- Horizontal member in the wall between the drum bay and the pump compartment of a solvent cabinet. Sheet panels meet on its front; a plate with pipework and valves hangs on its back.
- It fits between an outer and a centre post, 777.5 mm apart. Front panels and back plate lie 50 apart.
- Positions from the outer post, all at the member's mid-height:
  - front: removable 1.2 mm panel, M5 screws at 38.75, 388.75 and 738.75 through 5.5 holes;
  - back: 3 mm plate, M5 screws at 202.5 and 502.5 through 7 mm holes.
- The lower panel ends 10 above mid-height. A fixed upper panel starts 4 higher.
- Allow 80 kg on the plate's ten screws, two of them here: 785 / 10 = 79 N each.
- The inside cannot be reached once welded in.
- Left and right of the centre post, 120 a year.

The rail has to give firm M5 threads on two opposite faces, with no access from inside.

A 304 square tube, 50 × 50 × 2, sets the panels and the plate their 50 mm apart. The load is light: even the whole 785 N at mid-span would give 785 × 777.5 / 4 over 5,700 mm³, or 27 MPa.

A 2 mm wall holds only two and a half turns of M5, so the threads are blind rivet nuts. Their holes are 7 mm, countersunk to 8, three in front and two behind. The countersink takes the nut's head flush, and the panel and plate lie flat on the tube.

The holes are drilled through a template after the frame is welded. The panel's screws have only 0.25 mm of play around them, which weld shrinkage could use up.

The front holes are symmetrical about the middle and the back ones are not. Turned over end for end, the same hole pattern fits the other side of the centre post.

The part in build123d (millimetres):

```python
"""Seam rail."""

from collections import namedtuple
from itertools import product as grid
from build123d import *

WIDTH, DEPTH, BASE, TOP = 2600, 1300, 100, 2100
TUBE, TUBE_WALL, TUBE_CORNER = 50, 2, 3
SKIN = 1.5
RIVET_NUT_D = 7
RIVET_NUT_HEAD = 8
SILL, HEAD = 312, 1675  # bottom and top of the tall door openings
BAY_END, CONTROL_X, PARTITION = 1655, 2075, 750
MID = (TUBE + BAY_END) / 2
DECK, CEILING, EAVES = SILL - TUBE, HEAD + TUBE, TOP - TUBE
RIGHT, REAR = WIDTH - TUBE, DEPTH - TUBE
INSIDE = SKIN + TUBE  # inner face of a rail that lies behind a plinth or the column panel
BAY_W = BAY_END - TUBE
SIDES = (-1, 1)
STATIONS = [MID + side * 385 for side in SIDES]  # middles of the two drum stations
STOP_RAIL_Z, SEAM_Z, PIPE_RAIL_Z = 870, 1240, 1550
PARTITION_W = (BAY_W - TUBE) / 2
PARTITION_XS = [MID + side * (TUBE + PARTITION_W) / 2 for side in SIDES]
PARTITION_SCREWS = list(grid((-350, 0, 350), (DECK + TUBE / 2, SEAM_Z)))  # from the panel's middle, height
DRUM_STOP_SCREWS = (-150, 150)
MONITOR_Z, MONITOR_SCREWS = 940, (-65, 65)
PLATE_Y = PARTITION + TUBE
PLATE_SCREWS = [*grid((-600, -300, 300, 600), (STOP_RAIL_Z, SEAM_Z)), (0, 335), (0, 1651)]
CUT = Mode.SUBTRACT
FACES = {"front": ((1, 0, 0), (0, -1, 0)), "back": ((-1, 0, 0), (0, 1, 0)), "left": ((0, -1, 0), (-1, 0, 0)),
         "right": ((0, 1, 0), (1, 0, 0)), "top": ((1, 0, 0), (0, 0, 1)), "under": ((1, 0, 0), (0, 0, -1))}


def on(face, x, y, z, turn=0):
    """A place whose z points out of that face; on the four walls its y points up."""
    return Plane((x, y, z), *FACES[face]).location * Rot(0, 0, turn)


FRAME = {
    "Base rail": (0, RIGHT - TUBE, [(TUBE, y, BASE) for y in (SKIN, REAR - SKIN)]),
    "Cross rail": (1, DEPTH - 2 * INSIDE, [(BAY_END, INSIDE, BASE)]),
    "Left front post": (2, TOP - BASE, [(0, 0, BASE)]),
    "Right front post": (2, TOP - BASE, [(RIGHT, 0, BASE)]),
    "Left rear post": (2, TOP - BASE, [(0, REAR, BASE)]),
    "Right rear post": (2, TOP - BASE, [(RIGHT, REAR, BASE)]),
    "Side rail": (1, REAR - TUBE, [(x, TUBE, z) for z in (BASE, DECK, EAVES) for x in (0, RIGHT)]),
    "Strut": (2, DECK - BASE - TUBE, [(x, y, BASE + TUBE) for x in (MID - TUBE / 2, BAY_END) for y in (SKIN, REAR - SKIN)]),
    "Front sill": (0, RIGHT - TUBE, [(TUBE, SKIN, DECK)]),
    "Rear sill": (0, RIGHT - TUBE, [(TUBE, REAR - SKIN, DECK)]),
    "Inner rail": (0, RIGHT - TUBE, [(TUBE, PARTITION, DECK)]),
    "Roof rail": (0, RIGHT - TUBE, [(TUBE, PARTITION, EAVES)]),
    "Pipe rail": (0, RIGHT - BAY_END - TUBE, [(BAY_END + TUBE, PARTITION, PIPE_RAIL_Z - TUBE / 2)]),
    "Bay rail": (1, PARTITION - INSIDE, [(BAY_END, INSIDE, z) for z in (DECK, EAVES)]),
    "Bay post": (2, TOP - SILL, [(BAY_END, SKIN, SILL)]),
    "Column post": (2, EAVES - SILL, [(CONTROL_X - TUBE, SKIN, SILL), *[(x, PARTITION, SILL) for x in (0, BAY_END, RIGHT)]]),
    "Rear post": (2, EAVES - SILL, [(BAY_END, REAR, SILL)]),
    "Centre post": (2, EAVES - SILL, [(MID - TUBE / 2, PARTITION, SILL)]),
    "Stop rail": (0, PARTITION_W, [(x - PARTITION_W / 2, PARTITION, STOP_RAIL_Z - TUBE / 2) for x in PARTITION_XS]),
    "Seam rail": (0, PARTITION_W, [(x - PARTITION_W / 2, PARTITION, SEAM_Z - TUBE / 2) for x in PARTITION_XS]),
    "Ceiling rail": (0, PARTITION_W, [(x - PARTITION_W / 2, PARTITION, HEAD) for x in PARTITION_XS]),
    "Transom": (0, BAY_W, [(TUBE, y, HEAD) for y in (0, REAR)]),
    "Mullion": (2, EAVES - CEILING, [(MID - TUBE / 2, 0, CEILING)]),
    "Control head rail": (0, RIGHT - CONTROL_X, [(CONTROL_X, SKIN, HEAD)]),
    "Bay head rail": (0, BAY_W, [(TUBE, 0, EAVES)]),
    "Column head rail": (0, RIGHT - BAY_END - TUBE, [(BAY_END + TUBE, SKIN, EAVES)]),
    "Rear head rail": (0, RIGHT - TUBE, [(TUBE, REAR, EAVES)]),
}


def member_box(name, k=0):
    axis, length, corners = FRAME[name]
    low = Vector(corners[k])
    return low, low + Vector([length if i == axis else TUBE for i in range(3)])


Drilling = namedtuple("Drilling", "d spots countersink", defaults=[0])


def member(name, *drillings):
    """Square tube about its middle. The holes go through one wall, and are placed as on the first copy."""
    axis, length, _ = FRAME[name]
    low, high = member_box(name)
    with BuildPart() as piece:
        with BuildSketch((Plane.YZ, Plane.ZX, Plane.XY)[axis]):
            RectangleRounded(TUBE, TUBE, TUBE_CORNER)
            RectangleRounded(TUBE - 2 * TUBE_WALL, TUBE - 2 * TUBE_WALL, TUBE_CORNER - TUBE_WALL, mode=CUT)
        extrude(amount=length / 2, both=True)
        for d, spots, countersink in drillings:
            with Locations(*[Pos(-(low + high) / 2) * spot for spot in spots]):
                if countersink:
                    CounterSinkHole(d / 2, countersink / 2, 2 * TUBE_WALL, counter_sink_angle=90)
                else:
                    Cylinder(d / 2, 5 * TUBE_WALL, mode=CUT)
    return piece.part


FRONT_NUTS = [on("front", x, PARTITION, z) for x, z in (*[(middle + x, z) for middle in PARTITION_XS for x, z in PARTITION_SCREWS],
                                                        *[(middle + x, STOP_RAIL_Z) for middle in STATIONS for x in DRUM_STOP_SCREWS],
                                                        *[(MID, MONITOR_Z + z) for z in MONITOR_SCREWS])]
BACK_NUTS = [on("back", MID + x, PLATE_Y, z) for x, z in PLATE_SCREWS]


def lies_on(spot, low, high):
    return all(a <= round(v, 2) <= b for a, v, b in zip(low, spot.position, high))


name = "Seam rail"

result = member(name, Drilling(RIVET_NUT_D, [spot for spot in FRONT_NUTS + BACK_NUTS if lies_on(spot, *member_box(name))], RIVET_NUT_HEAD))
```
